A lift carriage runs on rollers inside an H-shaped post, and a rubber buffer at each end of the post stops it. This part holds the buffer. It is fitted after the post is painted and must come off again.

- The post's flanges are 100 mm apart inside. The web is 8 mm thick, with weld fillets of 6 mm along both edges.
- The flanges stand 56 mm out from the web's face.
- Two M10 × 25 screws come through the web, 30 mm from the post's end and 25 mm either side of its middle.
- The buffer is 40 mm in diameter with an M8 stud, 16 mm long, pointing along the post. Its axis is 25 mm from the web's face.
- If the winch drives into the stop, each one takes 3.3 kN, about 34 mm out from the web.

Corrosive mist; 96 pieces a year.

The load acts 34 mm off the web and tries to tip the part: 3.3 kN × 34 mm = 112 Nm. A solid block, 60 mm high with the screws at mid-height, pivots on an edge 30 mm away. Each screw then sees about 1.9 kN, little for an M10.

The block is sawn from S235 bar, 80 × 50 × 60 mm. At 80 mm wide it leaves 10 mm to each flange and so clears the weld fillets. At 50 mm deep it backs the whole buffer and stays inside the flanges.

All threads are blind. The M10 holes are tapped 21 mm deep for the 17 mm of screw that passes the web. The M8 hole in the end face is tapped 19 mm for the 16 mm stud. The block is drilled, tapped and painted as a loose part.

The part in OpenSCAD (millimetres):

```openscad
// Stop block. The origin is its middle: the web's face is at y = -25, the post's end at z = -30, and the buffer sits on z = 30.

$fn = 96;
eps = 0.01;

PITCH = [[3, 0.5], [4, 0.7], [5, 0.8], [6, 1], [8, 1.25], [10, 1.5], [12, 1.75], [14, 2], [16, 2]];
STOP_W = 80;
STOP_D = 50;
STOP_H = 60;
STOP_SCREW_X = 25;

// A drilled hole down from z = 0 with its point, tapped to the depth thread.
module blind_hole(d, depth, thread) {
    core = d - lookup(d, PITCH);
    rotate_extrude()
        polygon([
            [0, eps],
            [d / 2, eps],
            [d / 2, -thread],
            [core / 2, -thread],
            [core / 2, -depth],
            [0, -depth - core / 2 / tan(59)]
        ]);
}

difference() {
    cube([STOP_W, STOP_D, STOP_H], center = true);

    for (x = [-STOP_SCREW_X, STOP_SCREW_X])
        translate([x, -STOP_D / 2, 0])
            rotate([90, 0, 0])
                blind_hole(10, 26, thread = 21);

    translate([0, 0, STOP_H / 2])
        blind_hole(8, 24, thread = 19);
}
```
